Design the tipping water tray of an ice maker. The datum is its turning axis, at mid-length.

- Nine 9 mm fingers hang in it, in rows 13 either side of the axis, from 58 left to 50 right. Their tips are 30 below. They must dip 22 to 28 mm and grow ice to 24 mm across.
- Right: a 7 mm motor shaft, flat on top 2.5 from centre, its tip 74.5 out. Left: a stub of the same section ending 75 out, held by a 2.9 screw.
- Chamber walls are 82 out, the rear wall 50 behind, the ceiling 48 above.
- The front carries a shovel with two 10 wide clips, bore 4.3, centred 52 out on a line 51 ahead.
- Two 6 mm pipes cross the left end, 13 ahead and 7 up, and 33 ahead and 18 up.
- The evaporator's steel strap, 10 wide, crosses the right end, 15 to 25 ahead and 13 to 14.2 up. So does an 8 mm water spout, 38 ahead and 15 up.

It tips 150°, front downward. A jam can load it with 0.6 N·m. Food contact; 200,000 yearly.

The ice sets the radius. A 24 mm bullet round a finger tip reaches 40.6 mm from the axis, so a trough of 44 mm inside radius leaves 3.4 mm of water under it. With 2 mm walls the outside is 46, which turns under the 48 mm ceiling. A trough concentric with its axis also keeps the water from loading the motor.

The rear rim is cut 7 mm below the axis. Surplus water spills there, so the fingers dip 23 mm. The cut has a second use: at full tip this rim swings up towards the pipes and the strap, and passes the pipes by about 4 mm and the strap by only 2. A rim at axis height would hit them.

It is moulded in food-grade ABS, parted at the rim. Hubs 12 mm across end 81 out, 1 mm from the walls, and slides core their flatted sockets. Two 4 mm axles between cheeks take the shovel's clips. The corner of the drive socket is the weak spot in a jam and needs testing.

CAD program (FreeCAD, mm):

```python
"""Tray."""

import math

import FreeCAD as App
import Part
from FreeCAD import Vector

DRAFT, PLAY = 0.7, 0.3
THIN = 2
THICK = 2.5
SIDES = (-1, 1)
TRAY_R = 46
TRAY_X = 75
SPILL = 7
HUB_D, HUB_X, SHAFT_D, SHAFT_FLAT, SHAFT_IN = 12, 81, 7, 2.5, 6.5
AXLE_R, AXLE_D, CLIP_X, CLIP_W = 51, 4, 52, 10

X_AXIS = Vector(1, 0, 0)


def prism(points, move):
    wire = Part.makePolygon(points + points[:1])
    return Part.Face(wire).extrude(move)


def flatted(x, d, depth):
    """The drive flat, on the upper side of the shaft."""
    flat = SHAFT_FLAT + (d - SHAFT_D) / 2
    above = Part.makeBox(depth, d, d, Vector(x, -d / 2, flat))
    return Part.makeCylinder(d / 2, depth, Vector(x, 0, 0), X_AXIS).cut(above)


def trough(inset):
    top = TRAY_X - inset
    depth = TRAY_R + 1
    bottom = top - depth * math.tan(math.radians(DRAFT))
    tub = prism(
        [
            Vector(-top, -60, 0),
            Vector(top, -60, 0),
            Vector(bottom, -60, -depth),
            Vector(-bottom, -60, -depth),
        ],
        Vector(0, 120, 0),
    )
    drum = Part.makeCylinder(TRAY_R - inset, 2 * HUB_X, Vector(-HUB_X, 0, 0), X_AXIS)
    return drum.common(tub)


part = trough(0).cut(trough(THIN))

# the low rear rim spills, and so sets how deep the fingers dip
rim = prism(
    [
        Vector(-HUB_X, HUB_D / 2 + 1, 0),
        Vector(-HUB_X, HUB_D / 2 + 3, -SPILL),
        Vector(-HUB_X, TRAY_R, -SPILL),
        Vector(-HUB_X, TRAY_R, 0),
    ],
    Vector(2 * HUB_X, 0, 0),
)
part = part.cut(rim)

for s in SIDES:
    hub = Part.makeCylinder(
        HUB_D / 2, HUB_X - TRAY_X + THIN, Vector(s * (TRAY_X - THIN), 0, 0), Vector(s, 0, 0)
    )
    depth = HUB_X - TRAY_X if s < 0 else SHAFT_IN + PLAY
    socket = flatted(-HUB_X if s < 0 else HUB_X - depth, SHAFT_D + 0.1, depth)
    axle = Part.makeCylinder(
        AXLE_D / 2, CLIP_W + 2, Vector(s * CLIP_X - CLIP_W / 2 - 1, -AXLE_R, 0), X_AXIS
    )
    part = part.fuse(hub).cut(socket).fuse(axle)
    for end in SIDES:
        x = s * CLIP_X + end * (CLIP_W / 2 + PLAY)
        eye = Part.makeCylinder(3, THICK, Vector(x, -AXLE_R, 0), Vector(end, 0, 0))
        web = prism(
            [
                Vector(x, -AXLE_R, -3),
                Vector(x, 1.5 - TRAY_R, -7),
                Vector(x, 1 - TRAY_R, 0),
                Vector(x, -AXLE_R, 3),
            ],
            Vector(end * THICK, 0, 0),
        )
        lug = eye.fuse(web).removeSplitter()
        part = part.fuse(lug)

part = part.cut(Part.makeCylinder(1.6, 3, Vector(-TRAY_X, 0, 0), X_AXIS))

result = part.removeSplitter()
Part.show(result)
```
